Behind each front idler of a tracked machine a die spring absorbs shocks from sticks and stones. The spring is 63 mm outside, 38 inside and 152 long when free, has 458 N/mm, and is fitted at 136 mm on an M16 rod. Two identical seats face each other on that rod, one at each end of the spring, and are backed by an M16 nut or a flat bar 35 mm high. They must centre the spring, leave it at least 9 mm of recoil, and stop it before it is compressed by more than 17% of its free length; beyond that point a blow of up to 15.6 kN goes through the seats alone. They live in mud, and 480 are needed a year.

Seventeen per cent of 152 mm is 25.8 mm, so the spring must stay longer than 126.2. I let the seats themselves be the stop. Each has a 24 mm sleeve reaching 63.25 mm into the spring, and the two meet at 126.5 mm, after 9.5 mm of recoil. However the nut is set, the spring cannot be crushed.

The sleeve's end is its weakest section. Inside the 0.5 mm chamfer and round the 16.5 mm bore it leaves 202 mm², so 15.6 kN gives 77 MPa.

A 63 mm flange, 6 mm thick, takes the spring. A 37 mm pilot, 10 mm long, centres it and stiffens the flange where the nut gives no support. At 11.7 kN the flange bends to about 110 MPa at the pilot's edge.

Every surface is round about one axis, so the seat is turned and drilled from C45 bright bar and zinc plated against the mud.

CAD program (FreeCAD, mm):

```python
"""Spring seat."""

import FreeCAD as App
import Part
from FreeCAD import Vector

M16_SLIP = 16.5
SLIDE_D = 24
SPRING_D = 63
SPRING_BORE = 38
SPRING_L = 136
RECOIL, SEAT_T = 9.5, 6  # the seats' sleeves meet within the spring's long-life travel


def step(point, length, other):
    return point + (other - point).normalize() * length


def half_section(*corners):
    """The profile of a round piece, as (diameter, z); a third number chamfers that corner."""
    points = [Vector(corner[0] / 2, 0, corner[1]) for corner in corners]
    path = []
    for k, (corner, point) in enumerate(zip(corners, points)):
        neighbours = points[k - 1], points[(k + 1) % len(points)]
        path += [step(point, corner[2], other) for other in neighbours] if len(corner) > 2 else [point]
    return Part.Face(Part.makePolygon(path + path[:1]))


length = SEAT_T + (SPRING_L - RECOIL) / 2
profile = half_section((M16_SLIP, 0), (SPRING_D, 0, 0.5), (SPRING_D, SEAT_T), (SPRING_BORE - 1, SEAT_T), (SPRING_BORE - 1, SEAT_T + 10, 1),
                       (SLIDE_D, SEAT_T + 10), (SLIDE_D, length, 0.5), (M16_SLIP, length))
seat = profile.revolve(Vector(0, 0, 0), Vector(0, 0, 1), 360)

result = seat
Part.show(result)
```
